- Holds a cooling fan behind the slots in a vehicle's side wall.
- Datum: shelf top z = 0, the wall's inner face, and the fan's vertical centreline.
- Fan: 80 mm square, 25 mm thick, plain 4.3 mm corner holes on 71.5 mm, centre at z = 52. A filter on its wall side, 86 mm square, adds 8 mm.
- The fan's rear face stands 35 mm from the wall.
- Four M4 × 40 countersunk screws come from the filter's side and need threads behind the fan.
- The shelf has two M4 threads, 22 mm from the wall and 52 mm either side of the centreline. They are tightened from above with the fan in place.
- Weight 0.1 kg; vibration; no free hand behind the fan in assembly.
- 240 a year.

The load is tiny, so access decides the shape. An angle of 2 mm S235, laser-cut and folded once, is enough.

The upright lies against the fan's rear face and is 96 mm high, 4 mm above the fan. A 76 mm opening matches the fan's own and leaves the air free. Round it are four 5.4 mm holes on 71.5 mm for self-clinching M4 nuts. The nuts are pressed in beforehand, so nobody has to hold one behind the fan. The screws pass 33 mm of fan and filter and 2 mm of sheet, and 5 mm remains for the nut.

The foot turns toward the wall, under the fan, and ends 13 mm short of it. The bracket is 120 mm wide although the fan is only 80. That puts the two foot screws beside the fan and clear of its filter, where a key reaches them straight from above.

The part in OpenSCAD (millimetres):

```openscad
// Fan bracket.
//
// x = 0 is the fan's rear face, and x runs toward the wall, whose inner face is at x = 35.
// y = 0 is the fan's centreline, and z = 0 the shelf top.

$fn = 96;
eps = 0.01;

BOTH = [-1, 1];

COVER_T = 2;
CLEAR_M4 = 4.5;  // ISO 273 medium
CLINCH_HOLE = 5.4;
FAN_Z = 52;
FAN_PITCH = 71.5;
FAN_NUTS = [for (i = BOTH, j = BOTH) [-COVER_T, i * FAN_PITCH / 2, FAN_Z + j * FAN_PITCH / 2]];
FAN_FOOT_SCREWS = [for (s = BOTH) [13, s * 52, 0]];

WIDTH = 120;
TOP = FAN_Z + 44;
FOOT_END = 22;
BEND_R = COVER_T;  // inside radius
FAN_OPENING = 76;

function arc(centre, r, from, to, steps = $fn / 4) =
    [for (k = [0 : steps])
        let (a = from + (to - from) * k / steps)
        centre + r * [cos(a), sin(a)]];

// Section of the bent sheet in x and z.
module bent(t, r) {
    centre = [r, r + t];
    polygon(concat(
        [[-t, TOP]],
        arc(centre, r + t, 180, 270),
        [[FOOT_END, 0], [FOOT_END, t]],
        arc(centre, r, 270, 180),
        [[0, TOP]]
    ));
}

// Hole through one thickness of sheet, upward from z = 0.
module hole(d) {
    translate([0, 0, -eps])
        cylinder(d = d, h = COVER_T + 2 * eps);
}

difference() {
    rotate([90, 0, 0])
        linear_extrude(WIDTH, center = true)
            bent(COVER_T, BEND_R);

    translate([-COVER_T, 0, FAN_Z])
        rotate([0, 90, 0])
            hole(FAN_OPENING, $fn = 192);

    for (p = FAN_NUTS)
        translate(p)
            rotate([0, 90, 0])
                hole(CLINCH_HOLE);

    for (p = FAN_FOOT_SCREWS)
        translate(p)
            hole(CLEAR_M4);
}
```
